- Spindle of a motor's encoder: joins the code disc to the tail of the motor shaft.
- Datum: front face of the encoder's bearings, z = 0, positive to the rear.
- Motor shaft: 9.98 diameter, from a 17 mm shoulder at z = -3 to its end at z = 18, with an M5 thread in the end. An M5 × 20 screw with an 8.5 head clamps the hub; its tip should reach z = 6.
- Bearings: 15 bore, z = 0 to 5 and 6.5 to 11.5, bonded on; a lugless circlip 1 thick lies in front.
- Glass disc: bore 16, front face at z = 15.5, 1.5 thick, bonded; it must run true.
- Circuit board with a 20 mm hole, z = 19.2 to 20.8.
- The hub is turned to an exact angle on the shaft and held there, from behind the board, while the screw is tightened.
- 2500 rpm, 100 °C; 6,000 a year.

Run-out of the disc is what spoils an encoder, so bore, bearing seat and disc seat are turned in one chucking. I use 303 stainless: it cuts freely and needs no plating, which would change the fits.

The 10 mm bore stops at z = 18.5, half a millimetre past the shaft's end, so the hub is clamped against the shoulder at z = -3 and not on the tail. Beyond it a 5.5 hole passes the screw, whose head sits on the rear face at z = 26. That puts the tip at z = 6, with 12 mm in the thread.

From front to rear there is a 14.3 groove for the circlip, a 14.98 seat for the bearings, a 17.5 shoulder behind them, and a flange of 26 for the disc to be bonded against.

The rear end is a 13 mm hexagon that stands out behind the board. A through socket holds the angle while the key reaches the screw inside it.

CAD program (CadQuery, mm):

```python
"""Encoder hub."""

import math
import cadquery as cq

SLIP = 0.02
BOND = 0.04
LEAD_IN = 0.5
M5_HOLE = 5.5
REAMING, REAMER_RUN = 0.2, 0.5  # a reamed hole is drilled so much smaller and deeper
ENCODER_BEARING = (15, 24, 5)  # 6802
ENCODER_SPRING = (19.6, 23.6, 0.3, 1.5)  # free height 2.4
ENCODER_CLIP = (14.3, 1, 1.4, 3.3)
CLIP_PLAY = 0.1
TAIL_FROM = 212
TAIL = 10
ENCODER_AT = 215
BEARING_PAIR = 2 * ENCODER_BEARING[2] + ENCODER_SPRING[3]
DISC_ID = 16
DISC_AT = 15.5
DISC_FLANGE = 26
DISC_FLANGE_THICKNESS = 1.5
SLEEVE_SHOULDER, SLEEVE_BORE_TO, SLEEVE_FLATS, SLEEVE_FLATS_FROM, SLEEVE_TOP = 17.5, 18.5, 13, 20, 26


def encoder_hub_contour():
    """The hub's outside from front to rear, as (radius, height)."""
    seat, flange, e = (ENCODER_BEARING[0] - SLIP) / 2, DISC_AT - DISC_FLANGE_THICKNESS, 0.3
    front, disc = TAIL_FROM - ENCODER_AT, (DISC_ID - BOND) / 2
    return [(seat - e, front), (seat, front + e), (seat, BEARING_PAIR), (SLEEVE_SHOULDER / 2, BEARING_PAIR), (SLEEVE_SHOULDER / 2, flange), (DISC_FLANGE / 2, flange),
            (DISC_FLANGE / 2, DISC_AT), (disc, DISC_AT), (disc, SLEEVE_FLATS_FROM - e), (disc - e, SLEEVE_FLATS_FROM), (disc - e, SLEEVE_TOP - 1), (SLEEVE_FLATS / 2 - e, SLEEVE_TOP)]


bore, core, front, groove = TAIL / 2, (TAIL - REAMING) / 2, TAIL_FROM - ENCODER_AT, ENCODER_CLIP[0] / 2
inside = [(M5_HOLE / 2, SLEEVE_TOP), (M5_HOLE / 2, SLEEVE_BORE_TO + REAMER_RUN), (core, SLEEVE_BORE_TO + REAMER_RUN), (core, SLEEVE_BORE_TO), (bore, SLEEVE_BORE_TO)]

hub = (
    cq.Workplane("XZ")
    .polyline([(bore, front + LEAD_IN), (bore + LEAD_IN, front), *encoder_hub_contour(), *inside])
    .close()
    .revolve(360, (0, 0, 0), (0, 1, 0))
)
clip_groove = (
    cq.Workplane("XY")
    .workplane(offset=-ENCODER_CLIP[1])
    .circle(DISC_FLANGE)
    .circle(groove)
    .extrude(ENCODER_CLIP[1] + CLIP_PLAY)
)
flats = (
    cq.Workplane("XY")
    .workplane(offset=SLEEVE_FLATS_FROM)
    .circle(DISC_ID)
    .polygon(6, SLEEVE_FLATS / math.cos(math.pi / 6))
    .extrude(SLEEVE_TOP)
)

result = hub.cut(clip_groove).cut(flats)
```
